We need a stand that carries a gearbox and motor above a pulley housing, round their coupling. Datum: housing top on the shaft axis, z up.

- Housing: recess 62.02 mm, 14 deep; M6 threads at (±35, ±20). A bearing's snap ring, 60.7 mm across with its top at z -12.1, must be kept from rising more than 0.4 mm.
- Gearbox: face at z 45, 46 mm pilot 4 long, four M5 on a 56 mm circle, on the x and y axes.
- Coupling: 42 mm across from z -9.8, 55 mm from 2.7 to 27.7, then 42 mm up to 40.2. It goes in from below. Its upper clamp screw, at y -13.5, z 33.7, is tightened from the +x side with a 5 mm key after the gearbox is on.
- Load: 25.7 Nm about z, both ways, and 10 Nm of overhung weight.

Shaft alignment matters. 400 a year.

The coupling sets the inside. A 57 mm chamber, open below, clears its 55 mm jaws by 1 mm and ends at z 29. Above it the bore narrows to 46 mm for the gearbox's pilot. The 16 mm of metal left there holds the M5 threads, with 1.8 mm under the drill points.

The piece is milled from 6061-T6. Spigot and pilot bore are cut in one set-up for alignment. The spigot is 11.7 mm long, so it ends 0.4 mm over the snap ring.

The neck is 66 mm across, with 4.5 mm walls. A round hole of 7.5 mm at y -13.5, z 33.7 lets the key in. It starts at z 29.95, above the chamber, so the walls stay a closed tube and see 25,700 / 25,000 = 1 MPa. The foot is 85 x 72 x 16 mm, which places the M6 heads outside the neck.

The key's hole is small and round to keep fingers out. A slot 7 mm wide, reaching down to z 17.5, would lay open the coupling's jaws, which turn 5.5 mm inside the neck's face, where ISO 13857 asks for 20 mm behind such a slot. The round hole still passes the 5 mm key, and the hub turns over 10 mm inside, where a round hole of that size needs 5 mm.

The part in CadQuery (millimetres):

```python
"""Gearbox adapter."""

import math
import cadquery as cq

BELT_Z = 37
EDGE = 0.5
SLIP = 0.02  # clearance of pilots and slip fits
PULLEY_W = 34
DRIVE_TOP = 79
B6006 = (30, 55, 13, 38.2)
SNAP_DOWN = 2.1
HEAD_T = 2
BEARING_TOP_Z = BELT_Z + PULLEY_W / 2 + HEAD_T
END_PLAY = 0.4
PINCH_Y = -13.5
FOOT_L, FOOT_W, FOOT_T = 85, 72, 16
FOOT_SCREW_X, FOOT_SCREW_Y, FOOT_SUNK = 35, 20, 2
NECK_D, ADAPTER_H = 66, 45
CHAMBER_D, CHAMBER_TOP = 57, 29  # the room for the coupling's jaws, open below; the tie screws' threads lie over it
SPIGOT_D = 62
SPIGOT_H = DRIVE_TOP - (BEARING_TOP_Z + B6006[2] - SNAP_DOWN + END_PLAY)  # it stands over the snap ring and keeps the bearing down
KEY_HOLE_D, KEY_HOLE_Z = 7.5, 33.7  # for a 5 mm key; round and small, to keep fingers from the turning coupling
NOSE_D = 46
TIE_PCD = 56
PITCH = {3: 0.5, 4: 0.7, 5: 0.8, 6: 1, 8: 1.25, 12: 1.5}  # M12 is a fine thread
CLEARANCE = {3: 3.4, 4: 4.5, 5: 5.5, 6: 6.6}
COUNTERBORE = {3: 6, 4: 8, 5: 9.5, 6: 11}
DRILL_POINT = 118


def tapped(m, engaged):
    """The cutter of a tapped blind hole, from the origin down."""
    r = (m - PITCH[m]) / 2
    thread_depth = engaged + 1.5 * PITCH[m] + 0.1
    depth = thread_depth + 2 * PITCH[m]
    point = r / math.tan(math.radians(DRILL_POINT / 2))
    return (
        cq.Workplane("XZ")
        .polyline([(0, 0), (m / 2, 0), (m / 2, -thread_depth), (r, -thread_depth), (r, -depth), (0, -depth - point)])
        .close()
        .revolve(360, (0, 0, 0), (0, 1, 0))
        .val()
    )


SPIGOT_R = SPIGOT_D / 2 - SLIP

foot = (
    cq.Workplane("XY")
    .rect(FOOT_L, FOOT_W)
    .extrude(FOOT_T)
    .edges("|Z")
    .fillet(1)
    .faces(">Z")
    .edges()
    .chamfer(EDGE)
)
neck = cq.Workplane("XY").circle(NECK_D / 2).extrude(ADAPTER_H)
spigot = cq.Workplane("XY").circle(SPIGOT_R).extrude(-SPIGOT_H)
nose = cq.Workplane("XY").circle(NOSE_D / 2).extrude(1.5 * ADAPTER_H, both=True)
chamber = cq.Workplane("XY", origin=(0, 0, CHAMBER_TOP)).circle(CHAMBER_D / 2).extrude(-(CHAMBER_TOP + SPIGOT_H))
key_hole = cq.Workplane("YZ").center(PINCH_Y, KEY_HOLE_Z).circle(KEY_HOLE_D / 2).extrude(NECK_D / 2)
tie_hole = tapped(5, 10)

adapter = (
    foot.union(neck)
    .union(spigot)
    .cut(nose)
    .cut(chamber)
    .faces("<Z or >Z")
    .edges()
    .chamfer(EDGE)
    .cut(key_hole)
)
adapter = (
    adapter.copyWorkplane(cq.Workplane("XY", origin=(0, 0, FOOT_T)))
    .rarray(2 * FOOT_SCREW_X, 2 * FOOT_SCREW_Y, 2, 2)
    .cboreHole(CLEARANCE[6], COUNTERBORE[6], FOOT_SUNK)
)
adapter = (
    adapter.copyWorkplane(cq.Workplane("XY", origin=(0, 0, ADAPTER_H)))
    .polarArray(TIE_PCD / 2, 0, 360, 4)
    .cutEach(lambda loc: tie_hole.moved(loc))
)

result = adapter
```
